Three 10 kV busbars, each 50 mm high and 6 mm thick, run side by side through a row of indoor switch cubicles with their flat faces toward each other, 210 mm apart from centre to centre, and a short circuit of 20 kA, with a first peak of 51 kA, drives them apart or together. Four of these braces, 375 mm apart along the bars, must hold that spacing and insulate the phases from each other; each takes 0.80 kN from a bar, sideways at the middle of its height. They go on from above once the bars are in place, under a steel roof 198 mm above the bars' middles, and 160 are needed a year.

The brace has to be strong and insulating at once, and has to drop over bars that are already fitted. That gives a comb: a plate 480 x 80 mm with three slots open at the bottom, routed from 10 mm GPO-3, a glass-polyester laminate for electrical use.

The force is 2 x 10⁻⁷ x 0.866 x 51,000² / 0.21 = 2.15 kN/m, or 0.80 kN over 375 mm. It acts 42 mm below the middle of the comb's back, which is 27 mm high over a slot. Bending and pull there add up to 28 + 3 = 31 MPa, while the laminate withstands over 100 MPa in bending.

The slots are 6.3 mm wide, so the comb slides on easily and epoxy fills the play. They embrace the full 50 mm of each bar and end in a round, which spares the most loaded section a sharp corner. Between two slots 204 mm of surface separates the phases.

The part in build123d (millimetres):

```python
"""Busbar comb. Braces the bars against each other: 2.2 kN/m at 51 kA peak bends them to 100 MPa between two combs."""

from build123d import *

POLE_Y = [-190, -400, -610]  # poles 210 apart
MV_BAR_W = 50
MV_BAR_T = 6
COMB_T = 10
COMB_RIM = 30
PLANES = {"X": (Plane.YZ, 1), "Y": (Plane.XZ, -1), "Z": (Plane.XY, 1)}  # a sketch's axes: y z, x z, x y
CUT = Mode.SUBTRACT
FAR = 8000
ORIGIN = [(0, 0)]


def grid(us, vs):
    return [(u, v) for u in us for v in vs]


def pair(apart, middle=0):
    return [middle - apart / 2, middle + apart / 2]


def rects(w, h, at=ORIGIN, r=0):
    with BuildSketch() as s:
        with Locations(*at):
            RectangleRounded(w, h, r) if r else Rectangle(w, h)
    return s.sketch


def circles(d, at=ORIGIN):
    with BuildSketch() as s:
        with Locations(*at):
            Circle(d / 2)
    return s.sketch


def prism(axis, sketch, start, end, mode=Mode.ADD):
    """Extrudes a sketch along an axis of the part that is being built."""
    plane, sign = PLANES[axis]
    extrude(plane.offset(sign * start) * sketch, amount=end - start, dir=plane.z_dir * sign, mode=mode)


def holes(axis, d, at=ORIGIN, start=-FAR, end=FAR):
    if at:
        prism(axis, circles(d, at), start, end, CUT)


with BuildPart() as p:
    prism("X", rects(POLE_Y[0] - POLE_Y[2] + 2 * COMB_RIM, MV_BAR_W + COMB_RIM, [(POLE_Y[1], COMB_RIM / 2)], 8), *pair(COMB_T))
    prism("X", rects(MV_BAR_T + 0.3, 2 * MV_BAR_W, grid(POLE_Y, [-MV_BAR_W / 2])), *pair(COMB_T), CUT)
    holes("X", MV_BAR_T + 0.3, grid(POLE_Y, [MV_BAR_W / 2]))

result = p.part
```
